The deck hangs below a drone's body, carries 50 N of payload and 25 N of battery, and ties the landing legs, which pull outward with 170 N each in a hard landing. From its centre, M2.5 screw pairs for the hangers lie 79.5 mm to each side at 48.5 and 55.5 mm fore and aft, and 111 mm behind at 26.5 and 33.5 mm to each side. M3 screws for the leg clamps lie 124.5 mm out and 55 mm fore and aft; those for two rails, 78.7 mm out at 0 and ±71 mm. A battery plate slides in from the front with two sprung 3 mm pins reaching 1.7 mm below the deck's top. They must lock by themselves 76.5 mm out and 108 mm ahead. The legs pass 135.8 mm out at the deck's top. We build 300 a year, for field use.

Two legs on a side pull 340 N across the deck, which on 230 x 2 mm is under 1 MPa. All 75 N in the middle, between hangers 159 mm apart, bends it to 75 x 159 / 4 / 153 mm³ = about 20 MPa. So 2 mm phenolic sheet will do, routed in one piece. It measures 270 x 230 mm. The width stops 0.8 mm short of the legs and leaves 10.5 mm from the clamp screws to the edge. The corners are rounded to 35 mm.

The pins drop into 3.6 mm holes, wide enough for a plate that has some side play. To lift them there, a ball mill scoops a ramp of 30° into the front edge before each hole. It starts 0.2 mm above the underside, just below the pins' tips, and reaches the top after 3.1 mm. About 2 mm of flat is left before the hole, so the hole keeps a full edge to hold the pin. Without the ramps, the user would have to pull both pins while pushing the battery in.

Eighteen further 2.7 mm holes lie near the front and rear edges.

CAD program (CadQuery, mm):

```python
"""Deck."""

import math
import cadquery as cq

M25, M3 = 2.5, 3
CLEAR = {M25: 2.7, M3: 3.2}
SHEET = 2
DECK_HALF_X = 135
DECK_HALF_Y = 115
DECK_R = 35
DECK_HOLES = [(80, -85), (81, -91), (82, -97), (66, 92), (66, 99), (66, 106), (78, 92), (78, 99), (78, 106)]
HANGER_SCREW = 3.5
HANGERS = [(x * 79.5, y * 52, 90) for x in (-1, 1) for y in (-1, 1)] + [(x * 30, 111, 0) for x in (-1, 1)]
RAIL_SCREW_X = 78.7
RAIL_SCREWS_Y = (-71, 0, 71)
PLUNGERS = [(-76.5, -108), (76.5, -108)]
PLUNGER_HOLE = 3.6  # in the deck, wide enough for the plate's side play
SCOOP_D, SCOOP_ANGLE, SCOOP_LAND = 8, 30, 0.2  # ramps in the deck's edge lift the pins as the plate is pushed home
STRUT_Y = 55
DECK_SCREW_X = 124.5


def turned(x, y, angle):
    a = math.radians(angle)
    return x * math.cos(a) - y * math.sin(a), x * math.sin(a) + y * math.cos(a)


HANGER_SCREWS = [(x + turned(s * HANGER_SCREW, 0, a)[0], y + turned(s * HANGER_SCREW, 0, a)[1]) for x, y, a in HANGERS for s in (-1, 1)]
RAIL_SCREWS = [(s * RAIL_SCREW_X, y) for s in (1, -1) for y in RAIL_SCREWS_Y]
DECK_SCREWS = [(x * DECK_SCREW_X, y * STRUT_Y) for x in (1, -1) for y in (-1, 1)]
SCOOP_AXIS_Z = SCOOP_LAND + SCOOP_D / 2 / math.cos(math.radians(SCOOP_ANGLE))

deck = (
    cq.Workplane("XY")
    .box(2 * DECK_HALF_X, 2 * DECK_HALF_Y, SHEET, centered=(True, True, False))
    .edges("|Z")
    .fillet(DECK_R)
    .faces(">Z")
    .workplane(origin=(0, 0, 0))
    .pushPoints(DECK_SCREWS + RAIL_SCREWS)
    .hole(CLEAR[M3])
    .pushPoints(PLUNGERS)
    .hole(PLUNGER_HOLE)
    .pushPoints(HANGER_SCREWS + [(s * x, y) for x, y in DECK_HOLES for s in (-1, 1)])
    .hole(CLEAR[M25])
)

slope = math.radians(SCOOP_ANGLE)
for x, _ in PLUNGERS:
    axis = cq.Plane(
        origin=(x, -DECK_HALF_Y, SCOOP_AXIS_Z),
        xDir=(1, 0, 0),
        normal=(0, math.cos(slope), math.sin(slope)),
    )
    deck = deck.cut(cq.Workplane(axis).circle(SCOOP_D / 2).extrude(SCOOP_D, both=True))

result = deck
```
